Two skids carry a spraying drone on the ground. This member ties them together, once at the front and once at the rear, and also carries sensors.

From its middle:

- a round socket of 18.1 mm bore waits at each end, with its floor at 184.1 and its mouth near 163
- an M4 bolt crosses each socket 172.1 from the middle, the two bolts parallel
- up to two radars of 95 g clamp on with half-round seats for 18 mm, at -45 and 25, and each must be free to be set in angle

In a heavy landing the skids pull apart with about 220 N. Stones, mud and fertiliser reach it every day. 800 a year are needed.

Sockets and radar seats both ask for a round 18 mm outside, so ordinary round stock will do, and a round bar lets the radars turn to their angle. Solid rod would add weight for nothing: 220 N is a small load.

I take 6063-T6 tube with a 1.5 mm wall. At the bolt holes about 64 mm² remains, so the pull makes 3.4 MPa. The bolt presses on the two walls with 220 / (2 × 1.5 × 4) = 18 MPa.

The tube is sawn to 367.8 mm, which leaves about 0.2 mm at each socket floor. It enters each socket by some 21 mm. One 4.5 mm hole through both walls at each end takes the M4 bolt. Sawing and a drilling jig are all the shaping it needs, and powder coating guards it against stones and fertiliser. The coat adds 0.12 mm or more to the diameter, though, and the sockets leave only 0.1 mm. So the last 23 mm at each end are masked before coating, and go into the sockets greased.

The part in CadQuery (millimetres):

```python
"""Crossbar."""

import math
import cadquery as cq


def sin(degrees):
    return math.sin(math.radians(degrees))


def cos(degrees):
    return math.cos(math.radians(degrees))


CLEAR = {3: 3.4, 4: 4.5, 5: 5.5, 6: 6.6}
FRAME_Z = 530  # middle of the beams and axis of the arms
CORNER_H = 58
LEG_TOP = cq.Vector(168, 309, FRAME_Z - CORNER_H / 2)
LEG_TILT, LEG_WAY = 11.5, 52  # from the vertical, and its way in the plan
LEG_DOWN = cq.Vector(sin(LEG_TILT) * cos(LEG_WAY), sin(LEG_TILT) * sin(LEG_WAY), -cos(LEG_TILT))
BAR_D, BAR_WALL, BAR_Z, BAR_SEAT = 18, 1.5, 237, 17
BAR_END = LEG_TOP + LEG_DOWN * ((LEG_TOP.z - BAR_Z) / cos(LEG_TILT))
BAR_BOLT = 12  # from the socket's floor

BAR_HALF = round(BAR_END.x - BAR_SEAT - 0.2, 1)
BOLT_X = BAR_END.x - BAR_SEAT - BAR_BOLT

bar = (
    cq.Workplane("YZ", origin=(-BAR_HALF, 0, 0))
    .circle(BAR_D / 2)
    .circle(BAR_D / 2 - BAR_WALL)
    .extrude(2 * BAR_HALF)
)
bolts = (
    cq.Workplane("XZ", origin=(0, BAR_D, 0))
    .pushPoints([(s * BOLT_X, 0) for s in (1, -1)])
    .circle(CLEAR[4] / 2)
    .extrude(2 * BAR_D)
)

result = bar.cut(bolts)
```
